Two identical rings guide a short steel piston in a greased, hard anodised cylinder, so that its front end enters a fixed pole without touching. Heights are from the rear edge of the rear groove.
- Bore: 32 mm before coating; coats take 0.04 mm off the play.
- Piston: 31.5 mm, with two grooves of 30 mm floor diameter, from 0 to 3 and from 5.5 to 8.5. Its end edges are chamfered to 30.5 mm.
- The piston's front end, at 18, has 0.5 mm of room sideways, part of it needed for tolerances.
- Each ring goes on over its own end of the piston.
- Load: a 0.1 kg piston lying on its side, plus any sideways magnetic pull; 24 mm strokes at 100 mm/s.
- -10 to 60 °C, no regreasing.
- 4,000 rings a year.

Acetal slides well on a greased anodised bore. The wall thickness sets the guidance, so I turn the ring from tube with bore and outside in one chucking, and do not mould it.

It is 30 mm inside and 31.9 mm outside, which stands 0.2 mm out of the piston and leaves 0.1 mm of play in the bore, 0.06 mm after coating. At 2.8 mm wide it moves freely in its groove. The outer edges of the pair are 8.3 mm apart and the piston's end is 9.6 mm beyond. Before coating the end can therefore move 0.05 + 9.6 × 0.1/8.3 = 0.17 mm, well inside 0.5 mm.

A closed ring would have to stretch 5% to pass over the piston. A 1.5 mm split lets it spring open instead, and leaves room for the plastic to grow when warm.

One inner edge has a 0.5 mm chamfer. It opens the ring to 31 mm there, so that it starts over the piston's 30.5 mm edge.

The part in OpenSCAD (millimetres):

```openscad
// Wear ring.

$fn = 192;

BORE = 32;
LEAD_IN = 0.5;
WEAR_GROOVE_D = 30;
WEAR_RING_WIDTH = 2.8;
WEAR_RING_PLAY = 0.1;  // of which the coats take 0.04
WEAR_RING_SPLIT = 1.5;

eps = 0.01;

module ring() {
    outer = (BORE - WEAR_RING_PLAY) / 2;
    inner = WEAR_GROOVE_D / 2;

    difference() {
        // Ring section, with the lead-in at the top of its bore
        rotate_extrude()
            polygon([
                [inner, 0],
                [outer, 0],
                [outer, WEAR_RING_WIDTH],
                [inner + LEAD_IN, WEAR_RING_WIDTH],
                [inner, WEAR_RING_WIDTH - LEAD_IN]
            ]);

        // Split
        translate([BORE / 4, -WEAR_RING_SPLIT / 2, -eps])
            cube([BORE / 2, WEAR_RING_SPLIT, WEAR_RING_WIDTH + 2 * eps]);
    }
}

ring();
```
